When a gripper's arm swings open, it runs into a shock absorber with an M20 × 1.5 body 75 long, and this part holds that absorber on a carriage plate. Positions count from the arm's shaft, inboard of it and along it from midway between its two bearings: the absorber lies square to the shaft at 265 along, 43.5 above the plate, with its body's front end 6 inboard. The plate ends at 228 along, but slants outward from there at 34 inboard to 378 at 110 inboard; it has M6 threads at 89 and 75 inboard, 277 along, and at 5 inboard and 12 outboard, 219 along. Past the plate's edge the arm sweeps everything less than 15 inboard. The absorber can push inboard with 1,900 N, 600 times an hour, and 80 brackets are needed a year.

The absorber's line lies partly past the plate's slanting edge, so a post alone would have nothing under more than half of it. I give it a 10 mm foot that reaches back over the plate to all four threads and is cut away where the arm passes.

The post is 20 thick, 42 wide and 60 high with the foot. That gives the absorber 20 mm of thread and leaves 11 mm beside it. At the foot's top the push has a lever of 33.5: 1,900 × 33.5 / 2,800 mm³ = 23 MPa. The load comes back at every opening, so the inner corner at the root, where I expect some 80 MPa (to be tested), gets a 5 mm radius, cut with a bull-nose cutter. Foot and post are milled from one block of 7075, with no weld or joint at the most strained place.

The part in CadQuery (millimetres):

```python
"""Damper bracket."""

import cadquery as cq

CLEAR = {3: 3.4, 4: 4.5, 5: 5.5, 6: 6.6, 8: 9, 10: 11, 12: 13.5}  # clearance holes, ISO 273 medium
PILLOW_H = 36.5
PLATE_T = 12
PLATE_Y = 228
PLATE_TOP = PILLOW_H + PLATE_T
ARM_Y = 265
DAMPER_Z = 92
DAMPER_D = 20
POST_X, POST_W, POST_H, FOOT_T, FOOT_FILLET = (-60, -40), 42, 60, 10, 9
POST_ROOT = 5  # radius at the post's root, which bends at every opening
FOOT_EDGE = -ARM_Y - POST_W / 2
FOOT_OUTLINE = [(-98, FOOT_EDGE), (POST_X[1], FOOT_EDGE), (POST_X[1], -PLATE_Y), (21, -PLATE_Y), (21, -210), (-68, -210), (-98, -266)]
FOOT_HOLES = [(-89, -277), (-75, -277), (-5, -219), (12, -219)]

foot = (
    cq.Workplane("XY")
    .polyline(FOOT_OUTLINE)
    .close()
    .extrude(FOOT_T)
    .edges(cq.selectors.NearestToPointSelector((*FOOT_OUTLINE[2], FOOT_T / 2)))
    .fillet(FOOT_FILLET)
)

post = (
    cq.Workplane("XY")
    .center(sum(POST_X) / 2, -ARM_Y)
    .rect(POST_X[1] - POST_X[0], POST_W)
    .extrude(POST_H)
    .edges("|Z and <X and >Y")
    .fillet(POST_ROOT)
)

root = cq.selectors.BoxSelector(
    (POST_X[0] - 1, FOOT_EDGE - 1, FOOT_T - 1),
    (POST_X[1] + 1, FOOT_EDGE + POST_W + 1, FOOT_T + 1),
    boundingbox=True,
)

bracket = (
    foot.union(post)
    .edges(root)
    .fillet(POST_ROOT)
    .copyWorkplane(cq.Workplane("XY", origin=(0, 0, FOOT_T)))
    .pushPoints(FOOT_HOLES)
    .hole(CLEAR[6])
    .copyWorkplane(cq.Workplane("YZ", origin=(POST_X[1], -ARM_Y, DAMPER_Z - PLATE_TOP)))
    .hole(DAMPER_D)  # tapped M20 x 1.5
)

result = bracket
```
